The part links a robot's forearm drive to its wrist fork. Datum: the drive's turning output face and the roll axis; forward is plus, mm.

- Drive output: 116 across, eight M5 threads on R53, in pairs at ±17° from each diagonal. Inside them a flange 68 across is screwed to the face; its screw heads stand to +6.5.
- Round it stands a fixed ring, 142 across, from -24 to -12; the heads of its twelve M5 screws, on R66, reach -7. It should be shielded from spatter without being touched. The elbow's fixed front is at -24. At (74, 0) across the axis it has a radial slot, 4 wide, for the gauge key that sets the roll's zero; this part needs a slot in line with it.
- Fork: joint face at +396, a recess 86.04 across and 5 deep for centring, M6 threads on a 76 square, and a 4 mm dowel at (43.5, -21) across the axis. In the recess lies the plate that holds the leads, 70 across, with screw heads back to +395.
- Five leads, a bundle under 20 across, run through and twist by ±180°.

Design for 760 N m of bending at the drive. All screws go in from outside, with the neighbours in place. The arm carries this part far out, so weight matters. 1,000 a year.

A closed round section suits a load that bends from any side as the forearm rolls. The tube is A356, gravity die cast round a core, 94 mm outside with a 7 mm wall. The design moment gives 760,000 / 38,800 = 20 MPa, low enough for a part that is loaded all day.

At the drive end it flares to a 152 mm collar. The flare is cut by four pockets, which give the screw pairs seats and leave four ribs to carry the load into the tube. A skirt with a 145 mm bore covers the fixed ring, 1.5 mm clear of it, and ends 2 mm short of the elbow.

At the fork end is a 96 mm square flange, 13 mm thick under its screws, which stand in the corners outside the tube. An 86 x 4 mm spigot centres the fork and the dowel hole sets its angle. Both ends are milled. An angled key is needed for all twelve screws.

The collar's front and the square flange's back face each other, and without draft the casting would shrink tight onto the die between them. Both have 2° from the parting, as added metal: 2.7 mm at the parting and at least 0.9 mm under the screw heads, about 20 g in all. The pockets run out past the flare, as a step at their ends would grip the die too. The twelve screw seats are milled flat through the added metal. The tube leaves no way in along the screws, so an 8 mm end mill points at the roll axis, cuts the seats with its flank and stops 1 mm from the tube.

CAD program (FreeCAD, mm):

```python
"""Forearm tube. X runs forward along the roll axis; the drive's output face, the brief's datum, lies at X = 252. Places across the axis are (Y, Z)."""

import math
import FreeCAD as App
import Part
from FreeCAD import Vector

STOCK = 2.5
LEAD_IN = 0.5
CLEARANCE = {3: 3.4, 4: 4.5, 5: 5.5, 6: 6.6, 8: 9, 10: 11, 12: 13.5, 16: 18}
COUNTERBORE = {3: 6.5, 4: 8, 5: 10, 6: 11, 8: 15, 10: 18, 12: 20, 16: 34}
DRILL_POINT = 140


def polar(r, angle):
    return r * math.cos(math.radians(angle)), r * math.sin(math.radians(angle))


def corners(w, h):
    return [(i * w / 2, j * h / 2) for i, j in ((1, 1), (-1, 1), (-1, -1), (1, -1))]


def station(x, y=0, z=0, way=1):
    """The plane square to X, facing way (1 or -1 along X); its own x lies along Y."""
    return App.Placement(Vector(x, y, z), App.Rotation(Vector(0, 1, 0), Vector(0, 0, way), Vector(way, 0, 0), "ZXY"))


def shifted(plane, x, y, z=0):
    return plane * App.Placement(Vector(x, y, z), App.Rotation())


FIT = 0.04  # play on the diameter of a pilot
DOWEL_PLAY = 0.02  # a dowel is pressed into one piece and slides into the other
ZERO_SLOT = 4
FACE_DRAFT, SEAT_MILL = 2, 8  # degrees on the two faces that the casting shrinks toward; the end mill for the screw seats
J4_OUTPUT = 116
J4_OUTPUT_X = 252
J4_RING_FLANGE = (142, 12)
COLLAR_R, COLLAR_X, TUBE_R, TUBE_WALL, FLARE_END, RIB_HALF = 76, (230, 264), 47, 7, 400, 13
NECK_X, NECK_SQUARE, NECK_R, SPIGOT = (635, 648), 96, 13, (86, 4)
# Screws: the joint face (z toward the heads), their places on it, their size, and the length that they grip
FOREARM_SCREWS = (station(J4_OUTPUT_X), [polar(53, a + s) for a in (45, 135, 225, 315) for s in (-17, 17)], 5, COLLAR_X[1] - J4_OUTPUT_X)
FORK_SCREWS = (station(NECK_X[1], way=-1), corners(76, 76), 6, NECK_X[1] - NECK_X[0])
NECK_DOWEL = (station(NECK_X[1]), [(43.5, -21)], 4 + DOWEL_PLAY, 7)
COLLAR_ZERO = (station(COLLAR_X[0], COLLAR_R - 5, way=-1), 6, 4, ZERO_SLOT)
SKIRT_X, SKIRT_D = 246.5, J4_RING_FLANGE[0] + 3  # the collar's skirt covers the reducer's ring and its screws


def prism(points, plane, high):
    """The polygon, laid on the plane, raised by high."""
    wire = Part.makePolygon([Vector(x, y, 0) for x, y in points + points[:1]])
    solid = Part.Face(wire).extrude(Vector(0, 0, high))
    solid.Placement = plane
    return solid


def turned(profile, plane):
    """A profile of (radius, height) revolved about the plane's z."""
    wire = Part.makePolygon([Vector(r, 0, z) for r, z in profile + profile[:1]])
    solid = Part.Face(wire).revolve(Vector(0, 0, 0), Vector(0, 0, 1), 360)
    solid.Placement = plane
    return solid


def seat_cutter(floor, d, high, mouth=0, lead=LEAD_IN):
    """A round machined face or recess: its floor (z toward the tool), its diameter, how far the cut reaches up, and the height and size of its chamfered mouth."""
    r = d / 2
    rim = [(r, mouth - lead), (r + lead, mouth), (r + lead, mouth + 0.1), (r, mouth + 0.1)] if mouth else []
    return turned([(0, 0), (r, 0)] + rim + [(r, high), (0, high)], floor)


def point(d, angle=DRILL_POINT):
    """The length of a drill's point."""
    return d / 2 / math.tan(math.radians(angle / 2))


def clearance_holes(face, at, d, grip):
    r = CLEARANCE[d] / 2
    return [turned([(0, -0.5), (r, -0.5), (r, grip + 1), (0, grip + 1)], shifted(face, x, y)) for x, y in at]


def drilled_holes(face, at, d, depth):
    """Drilled or reamed holes down from a face."""
    return [turned([(0, 1), (d / 2, 1), (d / 2, -depth), (0, -depth - point(d))], shifted(face, x, y)) for x, y in at]


def notch(face, run, depth, wide):
    """A milled slot: it runs out along the face's x from its round end at the origin."""
    r = wide / 2
    wire = Part.Wire([
        Part.Arc(Vector(0, r, 1), Vector(-r, 0, 1), Vector(0, -r, 1)).toShape(),
        Part.makeLine(Vector(0, -r, 1), Vector(run, -r, 1)),
        Part.Arc(Vector(run, -r, 1), Vector(run + r, 0, 1), Vector(run, r, 1)).toShape(),
        Part.makeLine(Vector(run, r, 1), Vector(0, r, 1)),
    ])
    solid = Part.Face(wire).extrude(Vector(0, 0, -1 - depth))
    solid.Placement = face
    return solid


def neck_square():
    """The flange between tube and fork, with draft on the sides that cross the parting."""
    half = NECK_SQUARE / 2
    points = [(half + 1, 0), (half, half), (-half, half), (-half - 1, 0), (-half, -half), (half, -half)]
    block = prism(points, station(NECK_X[0] - 5), NECK_X[1] + STOCK - NECK_X[0] + 5)
    edges = [e for e in block.Edges if abs(e.CenterOfMass.y) > half - 1 and abs(e.CenterOfMass.z) > half - 1]
    return block.makeFillet(NECK_R, edges)


def drafted(x, way):
    """A block whose end toward way (1 or -1 along X) has draft: it lies at x at the collar's radius from the parting, Z = 0, and stands out most on it."""
    rise, half = way * math.tan(math.radians(FACE_DRAFT)), COLLAR_R + 4
    crest, back = x + COLLAR_R * rise, x - 50 * way
    edge = crest - half * rise
    points = [(back, -half), (edge, -half), (crest, 0), (edge, half), (back, half), (back, -half)]
    return Part.Face(Part.makePolygon([Vector(px, -half, pz) for px, pz in points])).extrude(Vector(0, 2 * half, 0))


def head_seats(face, at, d, grip):
    """Flats under the heads of screws round the roll axis. An end mill that points at the axis cuts them with its flank, as the tube leaves no way in along the screws."""
    def seat(angle):
        side, out = Vector(*polar(1, angle + 90), 0), Vector(*polar(1, angle), 0)
        spot = out * COLLAR_R + Vector(0, 0, grip + SEAT_MILL / 2)
        plane = face * App.Placement(spot, App.Rotation(side, Vector(0, 0, 1), out, "ZXY"))
        return notch(shifted(plane, -COUNTERBORE[d] / 2, 0), COUNTERBORE[d], COLLAR_R - TUBE_R - 1, SEAT_MILL)

    return [seat(math.degrees(math.atan2(y, x))) for x, y in at]


def forearm_casting():
    start, end, axis = COLLAR_X[0], NECK_X[1] + SPIGOT[1] + STOCK, station(0)

    first, last = Vector(COLLAR_X[1], COLLAR_R - 5, 0), Vector(FLARE_END + 20, TUBE_R - 0.5, 0)
    curve = Part.BSplineCurve()
    curve.interpolate(Points=[first, Vector(325, 56, 0), last], InitialTangent=Vector(1, -0.27, 0), FinalTangent=Vector(1, -0.03, 0))
    sides = Part.makePolygon([last, Vector(FLARE_END + 20, 0, 0), Vector(COLLAR_X[1], 0, 0), first])
    flare = Part.Face(Part.Wire([curve.toShape()] + sides.Edges)).revolve(Vector(0, 0, 0), Vector(1, 0, 0), 360)
    flare = flare.rotated(Vector(0, 0, 0), Vector(1, 0, 0), 45)  # the seam falls in a pocket, clear of the ribs
    for i, j in corners(2, 2):  # four pockets for the screws leave four ribs; they run past the flare, as a step at their ends would grip the die
        flare = flare.cut(prism([(i * RIB_HALF * 1.15, j * RIB_HALF), (i * 90, j * (RIB_HALF - 2)), (i * 90, j * 90), (i * (RIB_HALF - 2), j * 90)], station(COLLAR_X[1] - 1), 160))

    collar = turned([(0, start - STOCK), (COLLAR_R, start - STOCK), (COLLAR_R, COLLAR_X[1] - 2), (COLLAR_R - 5, COLLAR_X[1] + 3), (0, COLLAR_X[1] + 3)], axis).common(drafted(COLLAR_X[1], 1))
    tube = turned([(0, COLLAR_X[1] - 2), (TUBE_R + 1, COLLAR_X[1] - 2), (TUBE_R + 1, COLLAR_X[1]), (TUBE_R, COLLAR_X[1] + 2), (TUBE_R, end), (0, end)], axis)
    neck = neck_square().common(drafted(NECK_X[0], -1))
    outside = collar.fuse(tube).fuse(flare).fuse(neck).removeSplitter()

    bore_r = TUBE_R - TUBE_WALL - 2
    skirt, step = SKIRT_D / 2 - STOCK, SKIRT_X - STOCK
    room = turned([(0, start - 40), (skirt, start - 40), (skirt, step), (55, step), (55, J4_OUTPUT_X - STOCK), (bore_r, J4_OUTPUT_X - STOCK), (bore_r + 2, COLLAR_X[1] + 20), (bore_r + 2, NECK_X[0] - 20), (bore_r - 1, NECK_X[0]), (bore_r - 1, end + 40), (0, end + 40)], axis)
    return outside, room


COLLAR_FACE = (station(COLLAR_X[0], way=-1), 2 * COLLAR_R + 16, 2 * STOCK)
SKIRT_ROOM = (station(SKIRT_X, way=-1), SKIRT_D, 20)
COLLAR_SEAT = (station(J4_OUTPUT_X, way=-1), J4_OUTPUT + FIT, 7, J4_OUTPUT_X - SKIRT_X)
SPIGOT_END = (station(NECK_X[1] + SPIGOT[1]), 2 * TUBE_R + 4, 2 * STOCK)

forearm, room = forearm_casting()
cutters = [room]
cutters += [seat_cutter(*s) for s in (COLLAR_FACE, SKIRT_ROOM, COLLAR_SEAT, SPIGOT_END)]
r, high = SPIGOT[0] / 2, SPIGOT[1]
cutters.append(turned([(r - LEAD_IN, high + 1), (r - LEAD_IN, high), (r, high - LEAD_IN), (r, 0), (NECK_SQUARE, 0), (NECK_SQUARE, high + 1)], station(NECK_X[1])))
cutters += clearance_holes(*FOREARM_SCREWS) + clearance_holes(*FORK_SCREWS)
cutters += drilled_holes(*NECK_DOWEL)
cutters += [notch(*COLLAR_ZERO)] + head_seats(*FOREARM_SCREWS) + head_seats(*FORK_SCREWS)
for cutter in cutters:
    forearm = forearm.cut(cutter)

result = forearm.removeSplitter()
Part.show(result)
```
